- One of two arms that carry a filament spool above and behind a 3D printer's top beam.
- Datum: middle of the beam's top face, at this arm's inner side; x outward, y back, z up.
- Beam: 30 mm deep (y = -15 to 15), with an 8.2 mm slot along x for M5 slot nuts.
- Spool pin: steel, 4 x 141 mm, along x at y = 75, z = 117, shared with the opposite arm, whose inner side is at x = -130. It must stay put in use, yet slide out sideways without tools.
- Spool: up to 200 mm across, 75 mm wide, bore 50 to 55 mm, hanging on the pin midway between the arms.
- Load: 10 N down on this arm, with small tugs from the feed.
- 100 a year.

The pin's place leaves a 200 mm spool with a 55 mm bore about 9 mm clear of the beam, so the arm simply has to reach it. It is an 8 mm plate that leans back from the beam, printed in ABS on its outer face. The layers then lie in the plane that the load bends.

The foot is 30 mm long and lies on the beam, with one M5 screw and a tongue in the slot that keeps it from turning. The load tips it about the foot's rear edge: 10 x 60 / 15 = 40 N in the screw. Small ribs join foot and plate.

A 15 mm stub reaches 10 mm inward and shortens the pin's free span to 110 mm. With two such arms, 17.5 mm stay free on each side of a 75 mm spool.

The pin lies in an upright slot. At its outer end is a 2 mm lip whose hole sits 1 mm higher. The spool's weight keeps the pin behind the lip; lifted, it slides out.

The part in FreeCAD (millimetres):

```python
"""Spool arm right. From the middle of the beam's top, at the arm's inner face."""

import FreeCAD as App
import Part
from FreeCAD import Vector

PROFILE = 30
SLOT_W = 8.2
HALF = PROFILE / 2
M5_CLEAR = 5.5
M5_SINK = 10
GRIP = 5
TONGUE_W, TONGUE_H = SLOT_W - 0.6, 1.5  # locates a printed piece in a slot
ARM_T = 8
ARM_H = 114.5
ARM_R = 12
BOSS_D = 15
BOSS_L = 10
ARM_SCREW = -5
ARM_LEAN = 75  # a spool of 200 that hangs by a bore of 73 clears the beam
AXLE_D, AXLE_UP, AXLE_PLAY, AXLE_LIP, LIP_T = 4, 2.5, 0.4, 1, 2  # the stubs end 17.5 short of a spool 75 wide, so a thin pin spans them
RIGHT, LEFT, DOWN = Vector(1, 0, 0), Vector(-1, 0, 0), Vector(0, 0, -1)


def block(x, y, z):
    """A box between two values on each axis."""
    return Part.makeBox(*[b - a for a, b in (x, y, z)], Vector(x[0], y[0], z[0]))


def boss(d, at, way, length):
    return Part.makeCylinder(d / 2, length, Vector(*at), way)


def hole(shape, d, at, way, depth):
    """A hole from its mouth inward."""
    return shape.cut(boss(d, at, way, depth))


def sunk_hole(shape, d, head, sunk, at, way, depth):
    shape = hole(shape, d, at, way, depth)
    return hole(shape, head, at, way, sunk)


def prism(axis, outline, span):
    """An outline in the two other coordinates, extruded along an axis between two values."""
    k = "xyz".index(axis)
    points = [Vector(*p[:k], span[0], *p[k:]) for p in outline]
    face = Part.Face(Part.makePolygon(points + points[:1]))
    way = [0, 0, 0]
    way[k] = span[1] - span[0]
    return face.extrude(Vector(*way))


def about(half, middle=0):
    return middle - half, middle + half


eye, foot = (0, ARM_LEAN, ARM_H), 7
arm = prism("x", [(-HALF, 0), (HALF, 0), (HALF, foot + 3), (ARM_LEAN + 4, ARM_H - 14), (ARM_LEAN + 5, ARM_H - 9), (ARM_LEAN - 10, ARM_H + 4), (-HALF, foot + 2)], (0, ARM_T))
pieces = [
    boss(2 * ARM_R, eye, RIGHT, ARM_T),
    boss(BOSS_D, eye, LEFT, BOSS_L),
    block((-BOSS_L - 1.5, 0), about(HALF), (0, foot)),
]
for y in (-HALF, HALF - 4):
    pieces.append(prism("y", [(0, foot), (-8, foot), (0, foot + 8 if y > 0 else foot + 2)], (y, y + 4)))
pieces.append(prism("y", [(0, foot), (-8, foot), (0, foot + 8)], (-9, -5.5)))
pieces.append(block((0, ARM_T), about(TONGUE_W / 2), (-TONGUE_H, 0)))  # tongue in the beam's slot
arm = arm.multiFuse(pieces).removeSplitter()
arm = sunk_hole(arm, M5_CLEAR, M5_SINK - 0.2, foot - GRIP, (ARM_SCREW, 0, foot), DOWN, foot)

bore, low = AXLE_D + AXLE_PLAY, ARM_H + AXLE_UP + AXLE_PLAY / 2
r, high = bore / 2, low + AXLE_LIP
a = Vector(-BOSS_L, ARM_LEAN + r, high)
b = Vector(-BOSS_L, ARM_LEAN - r, high)
c = Vector(-BOSS_L, ARM_LEAN - r, low)
d = Vector(-BOSS_L, ARM_LEAN + r, low)
seat = Part.Wire([  # the pin's seat, inside the stub
    Part.Arc(a, Vector(-BOSS_L, ARM_LEAN, high + r), b).toShape(),
    Part.LineSegment(b, c).toShape(),
    Part.Arc(c, Vector(-BOSS_L, ARM_LEAN, low - r), d).toShape(),
    Part.LineSegment(d, a).toShape(),
])
arm = arm.cut(Part.Face(seat).extrude(Vector(BOSS_L + ARM_T - LIP_T, 0, 0)))
arm = hole(arm, bore, (ARM_T, ARM_LEAN, high), LEFT, LIP_T)  # the spool's weight keeps the pin behind this lip; lifted, it slides out

result = arm.removeSplitter()
Part.show(result)
```
